Lid for a robot vacuum's dust bin, opened by hand at every emptying. Datum: robot centre on the floor, x forward, y left, z up, mm.

- Bin rim: z 66.5. Chamber inside: x -121 to -30.5, y -90 to 40, plus a wing, x -121 to -102, out to y 87.
- Behind it, two fixed hooks at y -40 and 35: room under each 10.6 wide, z 63.5 to 66.3, x -131.8 to -129.4, open in front.
- Bin's front face: x -28.5, with a lug at y -25, 7.2 wide, standing out to x -27.6, flat underside at z 55.5.
- Robot's wall ahead: x -26.5. Roof above: z 69.
- A 2 mm foam tape, 3 wide, seals lid to chamber at 30% squeeze. The filter's top seal, x -107 to -101, stands up to z 64.1 when free and must be pressed down to z 63.5.
- A 6 x 10 magnet must face a reed switch at x -19, y -52, z 60.

300,000 a year.

No loose catch, no hinge pin: the lid hooks in at the back and snaps at the front, all in one ABS moulding.

The plate is 2 mm thick and leaves 0.5 mm under the robot's roof. Two toes, 10 mm wide, slip under the fixed hooks; the front then swings down, and a loop snaps over the bin's lug. The loop is 1.6 mm thick and bends about 0.6 mm over some 11 mm of length, a strain of 1.5 x 1.6 x 0.6 / 11² = 1.2%, which ABS stands again and again. It clears the robot's wall by 0.2 mm.

Below the plate a 1.2 mm lip runs round, 1.4 mm inside the chamber's walls. The 2 mm tape wound on it is thus squeezed by 30%. A cross bar of the same height presses on the filter's seal.

The magnet lies in a pocket near the front edge, open at the top, so it is dropped in and glued from outside the dust.

The model, in CadQuery:

```python
"""Bin lid. Its two toes go under the fixed hooks behind the chamber; then its front swings down, and the loop snaps over the bin's lug."""

import math
import cadquery as cq

SKIN = 2.0
DRAFT = 1.0
TALL = 0.6

DECK_Z = 70.5
BIN_SENSOR = (-19.3, -52)
BIN_TOP = 66.5
BIN_FRONT = -28.5
BIN_WING = -100
BIN_LEFT, BIN_RIGHT, BIN_BACK, WING_LEFT = 42, -92, -121, 87
SEAL_GAP = 1.4
SEAL_Z = BIN_TOP - 3
LID_TOES, TOE_X, TOE_Z = (-40, 35), -131.5, 66.2
LID_LATCH_Y, LUG_Z = -25, 55.5
MAGNET, MAGNET_Z = (-37, BIN_SENSOR[1]), 65.3


def air_room(z0, z1, grow=0.0):
    """The dust chamber, the filter's place and the clean-air wing on the left."""
    g = grow - SKIN
    return (
        cq.Workplane("XY", origin=(0, 0, z0))
        .polyline([
            (BIN_FRONT + g, BIN_RIGHT - g),
            (BIN_FRONT + g, BIN_LEFT + g),
            (BIN_WING + g, BIN_LEFT + g),
            (BIN_WING + g, WING_LEFT + grow),
            (BIN_BACK - grow, WING_LEFT + grow),
            (BIN_BACK - grow, BIN_RIGHT - g),
        ])
        .close()
        .extrude(z1 - z0)
        .edges("|Z and (>X or <X or >Y)")
        .fillet(3 + grow)
    )


top = BIN_TOP + SKIN
lid = air_room(BIN_TOP, top, 1.6)

toe = [(BIN_TOP, BIN_BACK), (top, BIN_BACK), (top, TOE_X + 3.1), (TOE_Z, TOE_X + 3), (TOE_Z, TOE_X), (TOE_Z - 1.8, TOE_X + 0.1), (TOE_Z - 1.8, TOE_X + 4.7), (BIN_TOP, TOE_X + 4.8)]
for y in LID_TOES:
    lid = lid.union(cq.Workplane("ZX", origin=(0, y - 5, 0)).polyline(toe).close().extrude(10))

loop = (
    cq.Workplane("XY", origin=(BIN_FRONT + 1, LID_LATCH_Y, BIN_TOP))
    .rect(1.6, 16)
    .extrude(LUG_Z - 4 - BIN_TOP, taper=TALL)
)
loop_root = cq.Workplane("XY", origin=(BIN_FRONT + 0.4, LID_LATCH_Y, BIN_TOP)).rect(2.8, 16).extrude(SKIN)
window_bottom, window_top = LUG_Z - 0.05, BIN_TOP - 1
loop_window = (
    cq.Workplane("YZ", origin=(BIN_FRONT, LID_LATCH_Y, (window_bottom + window_top) / 2))
    .rect(8, window_top - window_bottom)
    .extrude(2)
    .edges("|X")
    .fillet(0.3)
)
lid = lid.union(loop_root).union(loop).cut(loop_window)

seal_bar = (
    cq.Workplane("XY", origin=(BIN_WING - SKIN - SEAL_GAP - 0.6, (BIN_RIGHT + BIN_LEFT) / 2, BIN_TOP))
    .rect(1.2, BIN_LEFT - BIN_RIGHT - 8)
    .extrude(SEAL_Z - BIN_TOP)
)  # presses on the filter's seal
lip = (
    air_room(BIN_TOP, SEAL_Z, -SEAL_GAP)
    .cut(air_room(BIN_TOP, SEAL_Z, -SEAL_GAP - 1.2))
    .union(seal_bar)
)
lid = lid.union(lip)

x, y = MAGNET
magnet_block = (
    cq.Workplane("XY", origin=(x, y, BIN_TOP + 1))
    .placeSketch(cq.Sketch().rect(9.4, 13.6).vertices().fillet(1))
    .extrude(MAGNET_Z - 4.6 - (BIN_TOP + 1), taper=DRAFT)
)

# The magnet's slot widens a little toward the top.
r0, r1 = 3.03, 3.15
lean = math.asin((r1 - r0) / (DECK_Z - MAGNET_Z))
s, c = math.sin(lean), math.cos(lean)
magnet_slot = (
    cq.Workplane("ZX", origin=(0, y - 5.1, 0))
    .moveTo(DECK_Z - r1 * s, x + r1 * c)
    .lineTo(MAGNET_Z - r0 * s, x + r0 * c)
    .threePointArc((MAGNET_Z - r0, x), (MAGNET_Z - r0 * s, x - r0 * c))
    .lineTo(DECK_Z - r1 * s, x - r1 * c)
    .close()
    .extrude(10.2)
)
lid = lid.union(magnet_block).cut(magnet_slot)

result = lid
```
